Needed, 1,200 a year: a lid for the round well in the top of a white plastic cap. The well hides screws and a cable splice. Datum: cap's axis, its flat top z = 0, rear +y, mm.

- The cap's top is flat as far as y = 10, then sweeps upward on a 37 mm radius. The lid continues that surface without a step.
- The well's mouth is 59 in diameter, with a ledge 1.8 below the top surface.
- The well's floor lies between z = -8.2 and -10.2. It has two openings, from x = 22.6 to 24.6 on each side, 12.5 long in y. Other parts lie 3.5 below the floor.
- At the rear the ledge is open for 30 of width; a metal channel there leaves 26 free between its sides. The splice reaches z = -4.
- No fastener or mould mark may show.
- It is pressed on by hand. A technician releases it from the rear, after taking the mast off.

With nothing allowed to show, the lid holds by two hidden snap catches and is moulded in PC-ABS to match the cap. It is 1.8 mm thick, so it sits flush on the ledge, and 58.6 mm across, about 0.2 mm clear all round.

Each catch is 12 mm wide, 1.1 mm thick at its root and 8.4 mm long to its barb. The barb hooks 0.4 mm under the floor. Bending that far strains the root by 1.5 x 1.1 x 0.4 / 8.4² = 0.9%, which PC-ABS takes for occasional removal. The tips end 2 mm below the floor, clear of what lies there. A slide in the mould frees each barb.

The gate needs a place where its mark is hidden. A tab 5 mm wide hangs from the rear edge into the open part of the ledge, between the channel's sides, and takes it.

The part in build123d (millimetres):

```python
"""Top cover. The cap's flat top, the brief's z = 0, is at z = 79.2 here."""

from functools import cache
from math import cos, radians, sin, tan
from build123d import *

DRAFT = 0.6
PLAY = 0.1
DRUM_R = 37
JOINT_Z = 40
HUB_TOP = 69
CAP_TOP = 79.2
SWEEP_Y, SWEEP_R = 10, 37
COVER_R, COVER_T = 29.5, 1.8
TAB_W, TAB_T, TAB_Z, TAB_LEAN = 5, 1.6, 78.6, 20  # the cover's gate tab, which hangs free in the open part of the ledge
CATCH_X, CATCH_W, CATCH_T, CATCH_TIP, BARB = 24.5, 12, 1, 2, 0.5
UP = (0, 0, 1)
DOWN = (0, 0, -1)
ON_FLOOR = (Align.CENTER, Align.CENTER, Align.MIN)
SIDES = (1, -1)


def level(z):
    return Plane.XY.offset(z)


def flank(x):
    """Sketch plane for (y, z), extruding to the right."""
    return Plane.YZ.offset(x)


def facing(y):
    """Sketch plane for (x, z), extruding to the front."""
    return Plane.XZ.offset(-y)


def outline(plane, corners):
    with BuildSketch(plane) as sketch:
        with BuildLine():
            Polyline(*corners, close=True)
        make_face()
    return sketch.sketch


def rounded(plane, spots, width, height, radius=0):
    with BuildSketch(plane) as sketch:
        with Locations(*spots):
            RectangleRounded(width, height, radius) if radius else Rectangle(width, height)
    return sketch.sketch


def drafted(sketch, way, length, mode=Mode.ADD, angle=DRAFT):
    """Extrudes a sketch so that it narrows by the draft."""
    for face in sketch.faces():
        with BuildPart(mode=Mode.PRIVATE) as prism:
            extrude(face, length, dir=way)
            sides = [f for f in prism.faces() if abs(f.normal_at().dot(Vector(way))) < 0.5]
            draft(sides, Plane(face.center(), z_dir=way), angle)
        add(prism.part, mode=mode)


def bosses(roots, way, d, length, angle=DRAFT, mode=Mode.ADD):
    """Round posts of diameter d at their roots."""
    with Locations(*[Plane(root, z_dir=way).location for root in roots]):
        if angle:
            Cone(d / 2, d / 2 - length * tan(radians(angle)), length, align=ON_FLOOR, mode=mode)
        else:
            Cylinder(d / 2, length, align=ON_FLOOR, mode=mode)


def polar(radius, angle):
    return radius * cos(radians(angle)), radius * sin(radians(angle))


@cache
def under_sweep(depth=0):
    """All that lies so deep under the cap's top, which is flat in front and sweeps up to the mast."""
    centre, reach = Vector(SWEEP_Y, CAP_TOP + SWEEP_R), DRUM_R + 25
    start, middle, end = (centre + Vector(*polar(SWEEP_R + depth, a)) for a in (-90, -65, -40))
    with BuildPart() as solid:
        with BuildSketch(flank(0)):
            with BuildLine():
                ThreePointArc(start, middle, end)
                Polyline(end, (reach, end.Y), (reach, JOINT_Z), (-reach, JOINT_Z), (-reach, start.Y), start)
            make_face()
        extrude(amount=reach, both=True)
    return solid.part


def under_cover():
    """All that lies under the cover."""
    with BuildPart() as room:
        add(under_sweep(COVER_T))
        with BuildPart(mode=Mode.SUBTRACT):
            drafted(rounded(level(TAB_Z), [(0, COVER_R - 2 * PLAY - TAB_T + DRUM_R / 2)], DRUM_R, DRUM_R), UP, SWEEP_R, angle=-2 * DRAFT)
            drafted(rounded(level(TAB_Z), [(0, DRUM_R)], TAB_W, 2 * DRUM_R), UP, SWEEP_R, Mode.INTERSECT, -TAB_LEAN)
    return room.part


root, barb, tip = CAP_TOP - COVER_T, CATCH_X + BARB, HUB_TOP - CATCH_TIP
with BuildPart() as cover:
    bosses([(0, 0, root)], UP, 2 * (COVER_R - 2 * PLAY), SWEEP_R)
    add(under_sweep(), mode=Mode.INTERSECT)
    add(under_cover(), mode=Mode.SUBTRACT)
    # two catches hook under the cap's floor; they are reached from behind once the mast is off
    for side in SIDES:
        with BuildPart():
            section = [(CATCH_X - CATCH_T - PLAY, root), (CATCH_X, root), (CATCH_X, HUB_TOP), (barb, HUB_TOP - 0.01), (barb, HUB_TOP - 0.8), (CATCH_X - PLAY, tip), (CATCH_X - CATCH_T + PLAY / 2, tip)]
            extrude(outline(facing(0), [(side * x, z) for x, z in section]), CATCH_W, both=True)
            drafted(rounded(level(root), [(side * CATCH_X, 0)], 6, CATCH_W), DOWN, root - tip, Mode.INTERSECT)

result = cover.part
```
